At the front of an air cylinder, this cover closes the barrel, guides and seals a 12 mm rod, and stops the piston's rubber bumper. Depths count from the body's front face: a retaining ring's inner face lies at 2.85 mm, with lugs reaching in to 13.5 mm from the axis, a 34 mm seat ends in a step at 4.3 mm, the barrel behind it is 32.04 mm, air enters through a 2.3 mm hole centred at 9.9 mm, and the bumper, 15 to 24 mm across, must stop at 10 mm. It houses a bush 16 mm across and 8 mm long and a rod seal 17 mm across and 2.8 mm long, with a wiper lip 14 mm across that reaches 0.8 mm further forward, stays behind spanner flats that end 3.2 mm ahead of the face, and takes 1.5 MPa at proof and 2 kN from the bumper; 50,000 covers are needed a year.

Bush, rod seal and barrel must share one axis, so the cover is turned from 6061-T6 bar with every fit and seal groove in one chucking, then anodised.

A 1.45 mm flange fills the space between ring and step. Behind it a 31.9 mm plug enters the barrel with an O-ring groove 29.6 mm across; a 1.5 mm cord is squeezed there by about 19 per cent. The plug ends at 8.5 mm. From there a 29 mm spigot runs on to 10 mm, which leaves a 1.5 mm gap all round for the incoming air and a flat face for the bumper.

Bush and seal together are longer than the room behind the ring, so a 22 mm boss passes through the ring, clear of its lugs, and stands 2.7 mm ahead of the body. It leaves 2.5 mm of wall round the seal. A 0.8 mm land separates seal and bush.

The model, in CadQuery:

```python
"""Front cover. Z = 0 is the face that bears on the retaining ring."""

import cadquery as cq

BORE = 32
SEAT_D = 34
RING_GROOVE_W = 1.35
RING_LIP = 1.5
FRONT_SEAT_DEPTH = 4.3
CHAMFER, FLANGE_BREAK = 0.3, 0.15
COVER_PLAY = 0.1  # before anodising
COVER_GROOVE_D = 29.6
COVER_GROOVE_W = 2
OUTER_LAND, INNER_LAND = 1.4, 0.8
PLUG_D, PLUG_L = BORE - COVER_PLAY, OUTER_LAND + COVER_GROOVE_W + INNER_LAND
COVER_D, COVER_X = SEAT_D - COVER_PLAY, RING_LIP + RING_GROOVE_W
FLANGE_T = FRONT_SEAT_DEPTH - COVER_X
BOSS_D, BOSS_OUT, BOSS_ROOT_R, MOUTH_D, MOUTH_L = 22, 2.7, 0.4, 14.2, 0.9
BOSS_L = BOSS_OUT + COVER_X
SPIGOT_D, SPIGOT_END = 29, 10  # air from the front port flows round the spigot
COVER_L = SPIGOT_END - COVER_X
ROD_SEAL_D, ROD_SEAL_GROOVE_W, THROAT_D = 17, 3, 12.5
BUSH_D = 16
BUSH_L = 8


def cylinder(d, start, end):
    """A cylinder of diameter d about Z, between two heights."""
    return cq.Workplane("XY", origin=(0, 0, start)).circle(d / 2).extrude(end - start)


def ring_edges(part, d, z):
    """The circular edges of diameter d at height z."""
    return part.edges("%CIRCLE").filter(lambda e: abs(2 * e.radius() - d) < 1e-3 and abs(e.Center().z - z) < 1e-3).vals()


def outer_groove(d, root_d, z, width):
    """The ring cut away by a square groove from the diameter d down to root_d."""
    return cq.Workplane("XY", origin=(0, 0, z)).circle(d / 2).circle(root_d / 2).extrude(width)


seal_z = MOUTH_L - BOSS_L
cover = (
    cylinder(COVER_D, 0, FLANGE_T)
    .union(cylinder(PLUG_D, 0, FLANGE_T + PLUG_L))
    .union(cylinder(SPIGOT_D, 0, COVER_L))
    .union(cylinder(BOSS_D, -BOSS_L, 0))
    .cut(outer_groove(PLUG_D, COVER_GROOVE_D, FLANGE_T + OUTER_LAND, COVER_GROOVE_W))
)

# from the nose: mouth, seal groove, throat, bush seat
steps = [(MOUTH_D, -BOSS_L, seal_z), (ROD_SEAL_D, seal_z, seal_z + ROD_SEAL_GROOVE_W), (THROAT_D, seal_z, COVER_L),
         (BUSH_D, COVER_L - BUSH_L, COVER_L)]
for d, start, end in steps:
    cover = cover.cut(cylinder(d, start, end))

cover = cover.newObject(ring_edges(cover, BOSS_D, 0)).fillet(BOSS_ROOT_R)
broken = [(BOSS_D, -BOSS_L), (MOUTH_D, -BOSS_L), (PLUG_D, FLANGE_T + PLUG_L), (SPIGOT_D, COVER_L), (BUSH_D, COVER_L)]
cover = cover.newObject([e for d, z in broken for e in ring_edges(cover, d, z)]).chamfer(CHAMFER)
cover = cover.newObject(ring_edges(cover, COVER_D, 0) + ring_edges(cover, COVER_D, FLANGE_T)).chamfer(FLANGE_BREAK)

result = cover
```
